- Upper shell of a child's hand clicker; thumb on the grip, sound out of the head.
- Datum: x from the grip's end, z from the underside, in mm.
- Lower shell: seam at z 8, 124 long, 17 wide at the grip and 39 at the head, with a tongue 0.9 thick and 1.5 high. Its screw cups end at z 6, at x 10 and 92; screws 2.6 × 8 bite 6 deep.
- Button: 11 wide at most, from x 48 to 78.2, its top at z 20 to 22. Pivot 2.6 across and 16 long at x 76, z 14.6, half held by the lower shell. A catch at x 44.5 to 48, top at z 14.8, must stop it when released; a spring pushes it up with about 2 N.
- Grille: 16.4 × 31, centred at x 109.6, glued in from inside.
- 100,000 a year. Must survive drops from 0.9 m.

Two windows shape this shell. The button's is about 11.6 mm wide and runs from x 47 to 78.6, so the button moves without rubbing. The grille's lies in a nose that falls from 22.5 to 16 mm, and lets the click out ahead.

The shell also finishes the button's mechanism. Two upper half bearings close over the pivot, and a pad at z 14.8 meets the catch. The button is therefore captive as soon as the shells are together, with no pin or screw of its own.

Screw bosses, 5.2 mm across, reach 2 mm below the seam to the cups at z 6. A rebate with 0.12 mm of play takes the tongue.

It is ABS with 2 mm walls, injection moulded; both windows face straight up, so the mould forms them without slides. The upper edges are rounded by 1.8 mm for the hand. A low ridge runs along the grip.

The part in build123d (millimetres):

```python
"""Clicker top."""

import functools
import math
from build123d import *

WALL = 2
DRAFT = 1
FINE_DRAFT = 0.5  # ribs, bosses and bores
LIP, LIP_H, LIP_PLAY = 0.9, 1.5, 0.12  # tongue and rebate along a seam
PILOT_D = 2.05
BOSS_D = 5.2
CLICKER_PLAN = (0, 8.3), (68, 9.5), (80, 18.4), (101, 19.5), (124, 18)
CLICKER_CORNERS = 3, 14, 10, 30, 3
CLICKER_SEAM, GRIP_TOP, GRIP_RIDGE = 8, 17.8, 6.4
CLICKER_RISE, CLICKER_BROW, CLICKER_NOSE = (69, 17), (100, 22.5), (124, 16)
CLICKER_SCREWS, CLICKER_MEET = (10, 92), 6
BUTTON_X = (47, 78.6)
BUTTON_SLOT_W = 11.4
PIVOT = (76, 14.6)
PIVOT_D = 2.6
PIVOT_L = 16
CATCH_X = 44.5
CATCH_TOP = 14.8
GRILLE_X = 109.6
GRILLE_L = 16.4
GRILLE_W = 31


def tan(degrees):
    return math.tan(math.radians(degrees))


def block(w, h, z0, z1, at=(0, 0), r=0, draft=DRAFT):
    """A drafted pad, rib or pocket: w x h at z0, narrowing toward z1."""
    with BuildPart() as pad:
        with BuildSketch():
            RectangleRounded(w, h, r) if r else Rectangle(w, h)
        extrude(amount=abs(z1 - z0), taper=draft)
    return Pos(*at, z0) * Rot(0 if z1 > z0 else 180, 0, 0) * pad.part


def post(d, z0, z1, at=(0, 0), draft=FINE_DRAFT):
    """A drafted boss or well: d across at its tip z1, growing toward its root z0."""
    root = Plane((at[0], at[1], z0), z_dir=(0, 0, z1 - z0))
    return Solid.make_cone(d / 2 + abs(z1 - z0) * tan(draft), d / 2, abs(z1 - z0), root) if draft else Solid.make_cylinder(d / 2, abs(z1 - z0), root)


def pilot(z0, z1, at=(0, 0)):
    """The cored hole for a tapping screw that enters at z0."""
    return post(PILOT_D - 2 * abs(z1 - z0) * tan(FINE_DRAFT), z0, z1, at)


def under(plane, shape):
    return shape.split(plane, keep=Keep.BOTTOM)


def slope(a, b, across):
    """The plane through a and b, each (place along x or y, height), that is level across."""
    run, rise = b[0] - a[0], b[1] - a[1]
    way = math.copysign(1, run)
    if across == "y":
        return Plane((a[0], 0, a[1]), x_dir=(0, 1, 0), z_dir=(-rise * way, 0, abs(run)))
    return Plane((0, a[0], a[1]), x_dir=(1, 0, 0), z_dir=(0, -rise * way, abs(run)))


NOSE_FALL = (CLICKER_BROW[1] - CLICKER_NOSE[1]) / (CLICKER_NOSE[0] - CLICKER_BROW[0])


def clicker_plan(inset=0):
    with BuildSketch() as plan:
        Polygon(*[(x, -y) for x, y in CLICKER_PLAN], *CLICKER_PLAN[::-1], align=None)
        for (x, y), r in zip(CLICKER_PLAN, CLICKER_CORNERS):
            fillet(plan.vertices().filter_by(lambda v: math.dist((v.X, abs(v.Y)), (x, y)) < 0.01), r)
        if inset:
            offset(amount=-inset)
    return plan.sketch


@functools.cache
def clicker_top_form(inset=0):
    with BuildPart() as form:
        with BuildSketch(Plane.XY.offset(CLICKER_SEAM)):
            add(clicker_plan(inset))
        extrude(amount=CLICKER_BROW[1] - CLICKER_SEAM + 1, taper=1.5)
        with BuildSketch(Plane.XZ) as side:
            Polygon((-5, 0), (CLICKER_NOSE[0] + 5, 0), (CLICKER_NOSE[0] + 5, CLICKER_NOSE[1] - 5 * NOSE_FALL), CLICKER_BROW, CLICKER_RISE, (-5, CLICKER_RISE[1]), align=None)
            for corner, r in (CLICKER_BROW, 3), (CLICKER_RISE, 30):
                fillet(side.vertices().sort_by_distance(corner)[0], r)
            if inset:
                offset(amount=-inset)
        extrude(amount=30, both=True, mode=Mode.INTERSECT)
        if not inset:
            rim = [e for f in form.faces() if abs(f.normal_at().Z) < 0.1 for e in f.edges() if min(v.Z for v in e.vertices()) > CLICKER_SEAM + 1]
            fillet(rim, 1.8)
            with BuildSketch(Plane.YZ.offset(2)):  # the ridge along the grip
                Polygon((-GRIP_RIDGE, CLICKER_RISE[1] - 0.1), (GRIP_RIDGE, CLICKER_RISE[1] - 0.1), (0, GRIP_TOP), align=None)
            ridge = extrude(amount=BUTTON_X[0] + 14, mode=Mode.PRIVATE)
            add(under(slope((2, CLICKER_RISE[1] - 0.1), (5, GRIP_TOP), "y"), ridge))
    return form.part


def clicker_band(outer, inner, high):
    with BuildPart() as band:
        with BuildSketch(Plane.XY.offset(CLICKER_SEAM)):
            add(clicker_plan(outer))
            add(clicker_plan(inner), mode=Mode.SUBTRACT)
        extrude(amount=high)
    return band.part


def saddles(z0):
    """Half bearings for the button's pivot, from z0 to its axis"""
    bore = Solid.make_cylinder(PIVOT_D / 2 + 0.1, PIVOT_L + 2, Plane((PIVOT[0], -PIVOT_L / 2 - 1, PIVOT[1]), z_dir=(0, 1, 0)))
    return [block(6, 1.7, z0, PIVOT[1], (PIVOT[0], s * (BUTTON_SLOT_W / 2 + 0.95)), draft=FINE_DRAFT) - bore for s in (-1, 1)]


def clicker_windows():
    button = block(BUTTON_X[1] - BUTTON_X[0] + 0.2, BUTTON_SLOT_W + 0.2, 24, PIVOT[1] - 1, (sum(BUTTON_X) / 2, 0), r=0.6, draft=FINE_DRAFT)
    return [button, block(GRILLE_L + 0.4, GRILLE_W + 0.4, 24, 12, (GRILLE_X, 0), r=0.8, draft=FINE_DRAFT)]


inside = clicker_top_form(WALL / 2)
with BuildPart() as shell:
    add(clicker_top_form())
    add([clicker_top_form(WALL), clicker_band(WALL - LIP - LIP_PLAY, WALL + 0.5, LIP_H + 0.2)], mode=Mode.SUBTRACT)
    # screw bosses, upper saddles and the pad that stops the button
    for x, top in zip(CLICKER_SCREWS, (GRIP_TOP - 0.4, CLICKER_BROW[1] - 1.4)):
        boss = post(BOSS_D, 24, CLICKER_MEET, (x, 0))
        add([boss & inside, under(Plane.XY.offset(CLICKER_SEAM + 1), boss)])
        add(pilot(CLICKER_MEET, top - WALL, (x, 0)), mode=Mode.SUBTRACT)
    add([saddle & inside for saddle in saddles(20)])
    add(block(3.4, 6, GRIP_TOP - 1, CATCH_TOP, (CATCH_X + 1, 0)))
    add(clicker_windows(), mode=Mode.SUBTRACT)

result = shell.part
```
